- Gives a moulded phenolic knob a metal thread, so that it can drive a hand drill. z = 0 is the face that seats on the drill's shaft.
- Shaft: M8 stud 12.5 mm long, the first 1.8 mm unthreaded; shoulder 9.94 mm across.
- Knob: resin is moulded round the insert under pressure. The hub is 25 mm across, and the knob's back lies at z = 24.5.
- In the mould the insert stands on a pin at its open end. No resin may reach the thread.
- A loose steel finger ring, with an 11 mm bore mouth, runs against the front face.
- Load: 3 N m, 150 N push, and some pull when a bit is drawn out.
- 10,000 a year.

The insert is turned, knurled, drilled, tapped and parted off in one run from 12 mm brass rod. Brass C360 cuts cleanly and doesn't rust in damp hands.

The hole is blind. Its drill point ends at 19.7 mm, leaving 1.3 mm of brass to keep resin out. The thread reaches 16.5 mm, so the tap's lead lies past the 12.5 mm stud. An 8.5 mm relief, 2.5 mm deep, clears the stud's run-out and lets the face seat on the shoulder.

The length is 21 mm, which leaves 3.5 mm of resin over the end. At 3 N m the shear round the insert is 3,000 / (2π × 6² × 21) = 0.6 MPa, and the knurl carries it. A groove 2 mm wide and 0.8 mm deep holds the insert against pull.

The 12 mm face is wider than the ring's bore mouth, so the ring stays on the shaft.

CAD program (CadQuery, mm):

```python
"""Insert."""

from math import radians, tan
import cadquery as cq

POINT = tan(radians(20))  # slope of a 140 degree drill's point
RELIEF_L = 2.5
KNOB_THREAD = 8
KNOB_DRILL = 6.8
KNOB_TAP, KNOB_HOLE = 16.5, 18.5  # the tap goes over 3 pitches past the stud, for its lead
INSERT_D = 12
INSERT_L, INSERT_RELIEF = 21, 8.5
WAIST_D, WAIST_Z, WAIST_L = 10.4, 9, 2  # with a knurl, it keys the insert in the resin
bored = True

insert = cq.Workplane("XY").circle(INSERT_D / 2).extrude(INSERT_L)
waist = (
    cq.Workplane("XY", origin=(0, 0, WAIST_Z))
    .circle(INSERT_D / 2 + 1)
    .circle(WAIST_D / 2)
    .extrude(WAIST_L)
)
insert = insert.cut(waist)

if bored:
    bore = (
        cq.Workplane("XZ")
        .polyline([
            (0, 0), (INSERT_RELIEF / 2, 0), (INSERT_RELIEF / 2, RELIEF_L), (KNOB_THREAD / 2, RELIEF_L),
            (KNOB_THREAD / 2, KNOB_TAP), (KNOB_DRILL / 2, KNOB_TAP), (KNOB_DRILL / 2, KNOB_HOLE),
            (0, KNOB_HOLE + KNOB_DRILL / 2 * POINT),
        ])
        .close()
        .revolve(360, (0, 0, 0), (0, 1, 0))
    )
    insert = insert.cut(bore)

result = insert
```
